A small motor controller hangs on an upright plate inside the rover's front wall. Two screws from behind already hold it, and the wall covers their heads; we want a second hold across its front, in case they loosen on the way to a site.

The controller is 90 wide, 110 high and stands 32 mm off the plate. Its front edges are bevelled by 2 mm. It weighs 230 g. Cables enter its upper and lower ends, so keep those free. From the controller's centre, the plate has an M4 thread at 59 mm on each side, level with the centre, and on one side it ends at 69 mm.

One a year. It must come off from the front with a hex key.

The cables occupy the two ends, so the strap crosses the 90 mm width. It is a hat-shaped strip of 2 mm 5052-H32, 16 mm wide, laser-cut and folded four times.

Inside it measures 90.6 mm, so it slips over the case with 0.3 mm on each side. Its inside height is 32 mm, the same as the controller's, so it just touches the front; folding may leave a gap of a few tenths of a millimetre. The controller can't come further off the plate than that, so it stays on its two screws even when they are loose. They still carry its weight: the strap is open above and below, and alone wouldn't stop it from sliding down.

Each foot has a 4.5 mm hole at 59 mm and ends at 66.3 mm, inside the plate's edge. The hole lies far enough from the bend for a button head to sit flat. The controller weighs only 2.3 N, so a thin strip is ample even with jolts in transport. Sheet this soft also folds to a 2 mm inside radius, which the controller's bevelled edges clear.

The model, in CadQuery:

```python
"""Controller strap. The origin lies on the plate's face, behind the controller's centre; x runs across the controller, y up and z out of the plate."""

import cadquery as cq

CLEAR = {3: 3.4, 4: 4.5, 5: 5.5, 6: 6.6, 8: 9}
SHEET = 2
BOTH = (-1, 1)

CONTROLLER_SIZE = (90, 110, 32)
STRAP_SCREWS = [(i * (CONTROLLER_SIZE[0] / 2 + 14), 0) for i in BOTH]


def make_controller_strap():
    w, h = CONTROLLER_SIZE[0] / 2 + 0.3 + SHEET, CONTROLLER_SIZE[2]
    inner = [(-w - 19, 0), (SHEET - w, 0), (SHEET - w, h), (w - SHEET, h), (w - SHEET, 0), (w + 19, 0)]
    outer = [(w + 19, SHEET), (w, SHEET), (w, h + SHEET), (-w, h + SHEET), (-w, SHEET), (-w - 19, SHEET)]

    def at_bend(edge):
        return abs(edge.Center().x) < w + SHEET

    return (
        cq.Workplane("XZ")
        .polyline(inner + outer)
        .close()
        .extrude(8, both=True)
        # inside of the bends, then outside
        .edges("|Y and (not (<Z or >Z))")
        .filter(at_bend)
        .fillet(SHEET)
        .edges("|Y and (<Z or >Z)")
        .filter(at_bend)
        .fillet(2 * SHEET)
        .copyWorkplane(cq.Workplane("XY", origin=(0, 0, SHEET)))
        .pushPoints(STRAP_SCREWS)
        .hole(CLEAR[4], SHEET)
    )


result = make_controller_strap()
```
